Outer shell for a robot vacuum's emptying dock. Datum: floor, middle of the front; y runs back.

It stands at z 7 on a base 304 × 248, corners R32, with screw posts up to z 72 at (-134, 30), (136, 62), (-137, 209), (132, 224). In front it frames a panel 240 wide, up to z 125. A bag box, x -144 to 2, y 52 to 202, rises through the top to z 156.7. The lid over it swings 100 degrees on two 3 × 22 mm pins at x -105 and -33, y 222, z 153, with 4 mm knuckles, and takes 10 N when open. A separate panel covers the top from x 11, above z 152. The motor blows out backward, 76 wide, z 40 to 137, centred on x 78. A mains inlet 27.4 wide stands in the rear wall at x -40, z 7.2 to 27.2. A light, 14.8 × 3.2, sits in the front wall at x 0, z 141. A switch under the deck feels the lid at (-40, 36), and an 8 × 3 magnet holds it shut at (-69, 26).

Mains parts lie inside: keep out fingers and spilled drinks. Maximum height 180; 60,000 a year.

This shell stands between the room and mains voltage, so it is flame-retardant ABS, moulded open at the bottom with 2.5 mm walls.

A deck at z 146 to 148.2 closes it below the rim, which ends at 161. A spill lands in that tray. A kerb up to z 153.8 rings the bag box's mouth, while the rim ends at 152 under the top panel and the finger notch in the front wall dips to 153, so water runs off outside first. The lid's tail needs an opening in the deck; a trough, a separate part 12 mm deep, closes it from below, solvent-cemented all round so that it holds water.

Water can stand 3.8 mm deep in the tray, and would creep past the panel's four screws in their 3.3 mm holes, two of them above the mains board. So a kerb of its own, 8 mm wide inside and also up to z 153.8, rings each hole, 1.8 above the rim; the panel's 6.2 mm boss stands in it, 0.8 clear all round. Water also fills the four posts, and would creep past their screws if the pilot holes ran on into the hollows; so the hollows end at z 84, 2 above the pilot holes.

With the lid up, a spill on the bag box's flange would drop through the 0.5 mm gap inside the kerb, which the flange needs to pass when the shell goes on. A ring of soft closed-cell EPDM foam, 2.5 wide and 2 high, is therefore glued on top of the kerb, flush with its outer side. It has 2.1 mm of room up to the flange's edge, so it is squeezed by 0.4 and closes the gap; its top lies 0.9 below the flange's, and a spill runs over it into the tray.

Each hinge pin lies in cradles open upward and under bridges open downward, on both sides of its knuckle. Together they hold it all round, yet the mould forms them in its straight pull. A ribbed wall stops the lid.

Seventeen louvres, 66 × 2.4 mm, give 27 cm² for the exhaust and keep fingers out; one slide cores them. The 152 rim runs along the back above them: a spill that leaves there runs down over the slots, and through level ones it could soak through the exhaust filter toward the motor. So the slots and their slide are tilted by 30 degrees, and each falls 1.4 mm outward through the 2.5 mm wall; 2.4 mm across, they keep their 27 cm². Four long hollow posts under the deck meet the base's, so the screws that hold the shell enter from below.

The part in CadQuery (millimetres):

```python
"""Dock shell."""

import math
import cadquery as cq

DRAFT = 0.6
WALL = 2.2
SIDES = (1, -1)
BOSS_D, PILOT, CLEAR = 6.2, 2.3, 3.3  # for 2.9 mm thread-forming screws
SMALL_BOSS_D = 4.6
SMALL_PILOT = 1.75
WELL_D = 11.6
WELL_CORE = 7.6
SWITCH_LUG = 15
DOCK_X = 152
DOCK_L = 248
DOCK_R = 32
DOCK_WALL = 2.5
BASE_TOP = 7
DOCK_DECK = 146
PANEL_SEAM = 152
DOCK_TOP = 161
PANEL_X = 11
LID_X, LID_Y, LID_LOW, NOTCH_X = (-146.8, 7), (5.2, 237), 156.5, -69
HINGE_Y, HINGE_Z, KNUCKLES, LID_OPEN = 222, 153, (-105, -33), 100
HINGE_PIN = 22
KNUCKLE_W = 4
STOP_HALF = 23
STOP_Y = 207
KERB_TOP = 153.8
MAGNET, LID_MAGNET = (8, 3), (NOTCH_X, 26)
MAGNET_Z = DOCK_TOP - WALL - 2 * MAGNET[1] - 0.3
SURROUND_X = 119
SURROUND_TOP = 125
SURROUND_R = 30
SURROUND_Y = (1.3, 3.8)
LIGHT_Z = 141
TOP_BACKING = (30, 75)
VACUUM = (78, 172)
BOX = (-138, -4, 58, 196)
BOX_FLANGE = 6
DOCK_WELLS, DOCK_WELL_TOP = [(-134, 30), (136, 62), (-137, 209), (132, 224)], 72
PANEL_SCREWS = [(40, 30), (126, 30), (40, 218), (112, 200)]
INLET_W = 27.4
INLET_H = 20
INLET_X = -40
LID_SWITCH = (-40, 36)
EXHAUST = (VACUUM[0], 89)


def poly(*corners):
    """A closed outline; a corner (x, y, r) is rounded."""
    outline = cq.Sketch().polygon([c[:2] for c in (*corners, corners[0])])
    for x, y, r in (c for c in corners if len(c) > 2 and c[2]):
        outline = outline.reset().vertices(cq.NearestToPointSelector((x, y, 0))).fillet(r)
    return outline.reset()


def rect(x0, x1, y0, y1, r=0):
    return poly((x0, y0, r), (x1, y0, r), (x1, y1, r), (x0, y1, r))


def patches(points, w, h):
    return cq.Sketch().push(points).rect(w, h).reset()


def lean(height):
    return abs(height) * math.tan(math.radians(DRAFT))


def prism(outline, start, end, draft=DRAFT, axis="z"):
    """The outline, (x, y), (x, z) or (y, z), at start on the axis, extruded to end and narrowing by the draft."""
    plane, origin, sign = {
        "z": ("XY", (0, 0, start), 1),
        "y": ("XZ", (0, start, 0), -1),
        "x": ("YZ", (start, 0, 0), 1),
    }[axis]
    return cq.Workplane(plane, origin=origin).placeSketch(outline).extrude(sign * (end - start), taper=draft).solids()


def rib(outline, start, end, profile):
    """An upright wall with draft, trimmed to a profile seen along the x axis."""
    return prism(outline, start, end).intersect(prism(profile, -400, 400, 0, "x"))


def cones(points, d, start, end, widen=False):
    """Round pegs of diameter d at start, narrowing (or widening) by the draft."""
    change = lean(end - start) * (1 if widen else -1)
    cone = cq.Solid.makeCone(d / 2, d / 2 + change, abs(end - start), cq.Vector(0, 0, start), cq.Vector(0, 0, end - start))
    return cq.Workplane("XY").pushPoints(points).eachpoint(lambda loc: cone.moved(loc))


def holes(points, d, start, end):
    return cq.Workplane("XY", origin=(0, 0, start)).pushPoints(points).circle(d / 2).extrude(end - start).solids()


def dock_outline(inset):
    return rect(-DOCK_X + inset, DOCK_X - inset, inset, DOCK_L - inset, DOCK_R - inset)


def dock_inset(z):
    return lean(z - BASE_TOP)


def surround_outline(grow, low=BASE_TOP):
    half, foot = SURROUND_X + grow, SURROUND_X + grow + lean(SURROUND_TOP)
    return poly((-foot, low), (foot, low), (half, SURROUND_TOP + grow, SURROUND_R + grow), (-half, SURROUND_TOP + grow, SURROUND_R + grow))


def light_slot():
    return cq.Workplane("XZ", origin=(0, 4.5, LIGHT_Z)).slot2D(15, 3.4).extrude(24.5)


def louvres():
    """They fall outward by 30 degrees, so that a spill running down the back stays out."""
    opening = cq.Workplane("XY").box(66, 24, 2.4).translate((EXHAUST[0], 8, 0)).rotate((0, 0, 0), (1, 0, 0), -30).val()
    places = [(0, DOCK_L - 2, EXHAUST[1] + 5 * k) for k in range(-8, 9)]
    return cq.Workplane("XY").pushPoints(places).eachpoint(lambda loc: opening.moved(loc))


def tail_outline():
    """The room into which the lid's tail swings."""
    front, left, right, back = HINGE_Y - 4.5, -142, LID_X[1] + 1, 241
    return poly((left, front), (right, front), (right, back), (-124, back), (left, 228))


STOP_RIBS = [NOTCH_X + k * (STOP_HALF - 1) / 2 for k in range(-2, 3)]


def box_outline(inset):
    x0, x1, y0, y1 = BOX
    return rect(x0 + inset, x1 - inset, y0 + inset, y1 - inset, 10 - inset)


deck_top = DOCK_DECK + WALL
shell = (
    prism(dock_outline(0), BASE_TOP, DOCK_TOP)
    .cut(prism(dock_outline(DOCK_WALL), BASE_TOP, DOCK_DECK))
    .cut(prism(dock_outline(dock_inset(DOCK_TOP) + 2.1), DOCK_TOP, deck_top))
)

# seat of the top panel, finger notch, light slot, opening for the surround
notch = poly((NOTCH_X - 20, DOCK_TOP + 1), (NOTCH_X - 11, DOCK_TOP - 8, 5), (NOTCH_X + 11, DOCK_TOP - 8, 5), (NOTCH_X + 20, DOCK_TOP + 1))
shell = (
    shell.cut(prism(rect(PANEL_X, DOCK_X + 5, -5, DOCK_L + 5), DOCK_TOP, PANEL_SEAM))
    .cut(prism(notch, -2, 6, 0, "y"))
    # for the surround, and for the mains inlet
    .cut(prism(surround_outline(0.3), -2, 8, 0, "y"))
    .cut(prism(patches([(INLET_X, DOCK_L)], INLET_W + 1, 12), BASE_TOP, BASE_TOP + INLET_H + 0.5))
    .cut(light_slot())
    .cut(louvres())
)

# forked ribs, which take the surround's top edge
back, edge = SURROUND_Y[1] + 1.7, SURROUND_TOP + 3.3
fork = poly((3, DOCK_DECK + 1), (3, edge), (back, edge), (back + 0.1, edge - 7), (back + 1.6, edge - 10), (back + 4, edge - 10), (18, DOCK_DECK + 1))
for x in TOP_BACKING:
    for s in SIDES:
        shell = shell.union(rib(patches([(s * x, 10)], 2, 24), DOCK_DECK + 1, edge - 11, fork))

# deck: kerbs, over which a spill would not rise before it ran off over the rim under the top panel, or at the notch; mouth of the bag box, room for the lid's tail, rests
# a foam ring, 2.5 x 2, is glued on the bag box's kerb and closes the gap to its flange; the top panel's bosses stand in kerbs of their own
shell = (
    shell.union(prism(box_outline(-BOX_FLANGE - 2.1), deck_top, KERB_TOP))
    .union(cones([LID_SWITCH], 6.6, deck_top, KERB_TOP))
    .union(cones(PANEL_SCREWS, BOSS_D + 5, deck_top, KERB_TOP))
    .cut(cones(PANEL_SCREWS, BOSS_D + 1.8, KERB_TOP, deck_top))
    .cut(prism(box_outline(-BOX_FLANGE - 0.5), DOCK_DECK, KERB_TOP, 0))
    .cut(prism(tail_outline(), DOCK_DECK, KERB_TOP, 0))
    .union(prism(patches([(-112, 16), (-20, 16)], 10, 2), deck_top, DOCK_TOP - WALL))
)

# each hinge pin lies in a cradle and under a bridge on both sides of its knuckle: 10 N on the open lid give 11 MPa in their lips
y, z = HINGE_Y, HINGE_Z
cradle = poly((y - 14, deck_top - 1), (y + 2, deck_top - 1), (y + 5.3, z - 2.5, 1), (y + 5.2, z + 1), (y + 1.65, z + 1), (y + 1.55, z - 1.55, 1.4), (y - 1.55, z - 1.55, 1.4), (y - 1.65, z + 1), (y - 8, z + 1))
bridge = poly((y - 14, deck_top - 1), (y - 4.6, deck_top - 1), (y - 1.65, z - 1.5), (y - 1.55, z + 1.55, 1.4), (y + 1.55, z + 1.55, 1.4), (y + 1.65, z - 1), (y + 5.3, z - 1), (y + 5.2, z + 5.2, 5), (y - 6, z + 5.2, 2))
for x in KNUCKLES:
    for dx, shape in ((KNUCKLE_W / 2 + 1.6, cradle), (HINGE_PIN / 2 - 2.4, bridge)):
        for s in SIDES:
            shell = shell.union(rib(patches([(x + s * dx, y)], 2.6, 30), DOCK_DECK, DOCK_TOP, shape))
tail = y + (LID_Y[1] - y) * math.cos(math.radians(LID_OPEN)) + (LID_LOW - z) * math.sin(math.radians(LID_OPEN))

# the ribbed wall that stops the open lid, and the magnet's cup
stop = tail + lean(10.5)
stop_ribs = patches([(x, (STOP_Y + stop - 1) / 2) for x in STOP_RIBS], 1.8, stop - 1 - STOP_Y)
shell = (
    shell.union(prism(rect(NOTCH_X - STOP_HALF, NOTCH_X + STOP_HALF, stop - 2.2, stop), deck_top, deck_top - 11.5))
    .union(prism(stop_ribs, deck_top, deck_top - 11.5))
    .union(prism(rect(NOTCH_X - STOP_HALF + 0.5, NOTCH_X + STOP_HALF - 0.5, y - 6, stop - 1), deck_top, DOCK_DECK, 0))
    .union(cones([LID_MAGNET], MAGNET[0] + 3, deck_top, MAGNET_Z + MAGNET[1]))
    .cut(holes([LID_MAGNET], MAGNET[0] + 0.1, MAGNET_Z, MAGNET_Z + MAGNET[1]))
    .cut(cones([LID_MAGNET], MAGNET[0] - 1, DOCK_DECK, MAGNET_Z - 1.8))
)

# long hollow posts under the deck that end in a screw boss; 2 mm over its pilot hole keep a spill from the screw
tip = DOCK_WELL_TOP
shell = (
    shell.union(cones(DOCK_WELLS, WELL_D + 0.4, deck_top - 1, tip + 8))
    .cut(cones(DOCK_WELLS, WELL_CORE + 0.4, deck_top, tip + 12))
    .union(cones(DOCK_WELLS, BOSS_D, tip, tip + 8, widen=True))
    .cut(holes(DOCK_WELLS, PILOT, tip, tip + 10))
)

# screw holes of the top panel, screw boss and hole of the lid switch
switch_screw = [(LID_SWITCH[0], LID_SWITCH[1] - SWITCH_LUG)]
shell = (
    shell.cut(holes(PANEL_SCREWS, CLEAR, DOCK_DECK, deck_top))
    .union(cones(switch_screw, SMALL_BOSS_D, DOCK_DECK - 4.5, DOCK_DECK, widen=True))
    .cut(holes(switch_screw, SMALL_PILOT, DOCK_DECK - 4.5, deck_top - 1))
    .cut(holes([LID_SWITCH], 3.4, DOCK_DECK, KERB_TOP))
)

result = shell
```
